- Closes the inner side and front of a humanoid's left shin, so that knee and ankle servo hold together as a box.
- Datum: knee axis at the servos' top faces; x outward to their bottom covers at 31, y back, z up.
- Knee servo: y -30.5 to 10.5, z ±10.5. Ankle servo: y -30.5 to -9.5, z -65 to -24.
- Each top face has a 12 mm boss, 1.8 mm high, at y -13, z 0 and y -20, z -41.5. The 18 mm output bosses at y 0, z 0 and y -20, z -54.5 stay free.
- A plate lies on the bottom covers, with 2.2 mm holes at y -26.2, z -13.25 and -21.25.
- Fork arms sweep 4 mm off the top faces.
- Load: 0.98 N m at a stalled knee. 2,000 a year.

The top faces offer no screws, only two bosses. So the frame hooks round these and is screwed at its other end, to the plate on the bottom covers.

It is one strip of 1 mm 5052 with two folds. The side lies on the top faces, well under the fork arms. Its 12.3 mm holes are open at the edge, to keep clear of the outputs. At the ankle the sheet reaches 4.5 mm past the boss's middle. The mouth is then 8.4 mm wide, and the 12 mm boss cannot slip out of it.

The front web is 15 mm high, stands 0.2 mm off the servos and has three slots. Behind it a tab folds into the 13.5 mm gap between the servos. The tab is 13 mm high and has two tapped collars for M2.

The collars rule out plain laser cutting, and 2,000 a year is few for a die. It is turret punched and folded.

The part in FreeCAD (millimetres):

```python
"""Shin frame left. The shin's inner side and slotted front. It hooks round both servos' gear bosses. x = 0 is the servos' top face."""

import math

import FreeCAD as App
import Part
from FreeCAD import Vector

T = 1.0  # frames and brackets; the inside radius of every bend is one thickness
RELIEF = 1.0
M2 = 2.0
M3 = 3.0
COLLAR_H = {M2: 0.8, M3: 1.3}  # all that the metal of a tapped hole gives: threads in sheet are 0.9 diameters long
SERVO_L, SERVO_W, SERVO_H = 41.0, 21.0, 31.0
HALF = SERVO_W / 2
FAR = SERVO_L - HALF
GEAR_BOSS_D = 12.0
GEAR_BOSS_X = 13.0
BOSS_PLAY = 0.3  # of the holes in sheet that locate them
BRACKET_GAP = 0.2
SHIN_GAP = 13.5
SHIN = HALF + SHIN_GAP + FAR
SHIN_OFFSET = FAR - HALF
SHIN_WEB_Z, SHIN_WEB_H = -HALF - SHIN_GAP / 2, 15.0
SHIN_SLOT, SHIN_SLOT_PITCH = (19.0, 1.8), 4.0
SHIN_HOOK = 4.5  # the frame reaches so far past the middle of the ankle servo's gear boss
SHIN_SCREWS = [(-26.2, SHIN_WEB_Z + k * 4.0) for k in (-1, 1)]


def across_x(x):
    """The placement of a sheet drawn in (y, z); its thickness goes toward +x."""
    return App.Placement(Vector(x, 0, 0), App.Rotation(Vector(1, 1, 1), 120))


def across_y(y):
    """The placement of a sheet drawn in (x, z); its thickness goes toward -y."""
    return App.Placement(Vector(0, y, 0), App.Rotation(Vector(1, 0, 0), 90))


def outline(*corners):
    """A face through the corners (x, y) or (x, y, radius)."""
    points = [Vector(c[0], c[1], 0) for c in corners]
    pieces = []
    for i, corner in enumerate(corners):
        p = points[i]
        if len(corner) == 2:
            pieces.append((p, None, p))
            continue
        radius = corner[2]
        u = (points[i - 1] - p).normalize()
        v = (points[(i + 1) % len(points)] - p).normalize()
        half_angle = u.getAngle(v) / 2
        reach = radius / math.tan(half_angle)
        middle = p + (u + v).normalize() * (radius / math.sin(half_angle) - radius)
        pieces.append((p + u * reach, middle, p + v * reach))
    edges = []
    for i, (start, middle, end) in enumerate(pieces):
        edges.append(Part.LineSegment(pieces[i - 1][2], start).toShape())
        if middle is not None:
            edges.append(Part.Arc(start, middle, end).toShape())
    return Part.Face(Part.Wire(edges))


def bend(x, y, low, high, start, t=T):
    """A quarter bend about the vertical line at (x, y), from the angle start on."""
    a, up = Vector(x, y, low), Vector(0, 0, 1)
    outer = Part.makeCylinder(2 * t, high - low, a, up, 90)
    return outer.cut(Part.makeCylinder(t, high - low, a, up)).rotated(a, up, start)


def holes(points, d):
    """The cutters of round holes in a sheet."""
    return [Part.makeCylinder(d / 2, T, Vector(x, y, 0)) for x, y in points]


def slot(x, y, length, width):
    """The cutter of a slot in a sheet, centred on (x, y)."""
    r, reach = width / 2, length / 2 - width / 2
    wire = Part.Wire([
        Part.LineSegment(Vector(x - reach, y - r, 0), Vector(x + reach, y - r, 0)).toShape(),
        Part.Arc(Vector(x + reach, y - r, 0), Vector(x + length / 2, y, 0), Vector(x + reach, y + r, 0)).toShape(),
        Part.LineSegment(Vector(x + reach, y + r, 0), Vector(x - reach, y + r, 0)).toShape(),
        Part.Arc(Vector(x - reach, y + r, 0), Vector(x - length / 2, y, 0), Vector(x - reach, y - r, 0)).toShape(),
    ])
    return Part.Face(wire).extrude(Vector(0, 0, T))


def sheet(plane, face, cutters):
    """A sheet of thickness T with its holes, put on its plane."""
    return face.extrude(Vector(0, 0, T)).cut(cutters).transformed(plane.toMatrix())


def collars(plane, points, d=M2, t=T):
    """The collars of tapped holes on a sheet's face."""
    rings = []
    for x, y in points:
        p = Vector(x, y, 0)
        ring = Part.makeCylinder((d + t) / 2, COLLAR_H[d], p).cut(Part.makeCylinder(d / 2, COLLAR_H[d], p))
        rings.append(ring.transformed(plane.toMatrix()))
    return rings


drawn = True

front = -FAR - BRACKET_GAP
fold, top, bottom = front + T, SHIN_WEB_Z + SHIN_WEB_H / 2, SHIN_WEB_Z - SHIN_WEB_H / 2
tab, hook = SHIN_GAP / 2 - 0.25, GEAR_BOSS_X - SHIN - SHIN_HOOK
turn = SERVO_H - 2 * T

side = sheet(
    across_x(-T),
    outline((-FAR, HALF, 1), (-FAR, top + RELIEF), (fold + RELIEF, top + RELIEF), (fold + RELIEF, top), (fold, top), (fold, bottom),
            (fold + RELIEF, bottom), (fold + RELIEF, bottom - RELIEF),
            (-FAR, bottom - RELIEF), (-FAR, hook, 1), (SERVO_W - FAR, hook, 1), (SERVO_W - FAR, -8, 1), (-GEAR_BOSS_X + 1, 0),
            (-GEAR_BOSS_X + 1, HALF, 1)),
    holes([(-GEAR_BOSS_X, 0), (-SHIN_OFFSET, GEAR_BOSS_X - SHIN)], GEAR_BOSS_D + BOSS_PLAY))

web = sheet(
    across_y(front),
    outline((T, bottom), (turn, bottom, 0.5), (turn, top, 0.5), (T, top)),
    [slot(SERVO_H / 2, SHIN_WEB_Z + k * SHIN_SLOT_PITCH, *SHIN_SLOT) for k in (-1, 0, 1)])

flange = sheet(
    across_x(SERVO_H - T),
    outline((fold, SHIN_WEB_Z - tab), (fold + 7, SHIN_WEB_Z - tab, 1), (fold + 7, SHIN_WEB_Z + tab, 1), (fold, SHIN_WEB_Z + tab)),
    holes(SHIN_SCREWS, M2))

parts = [
    bend(T, fold, bottom, top, 180),
    web,
    bend(turn, fold, SHIN_WEB_Z - tab, SHIN_WEB_Z + tab, 270),
    flange,
]
if drawn:
    parts += collars(across_x(SERVO_H - T - COLLAR_H[M2]), SHIN_SCREWS)

result = side.multiFuse(parts).removeSplitter()
Part.show(result)
```
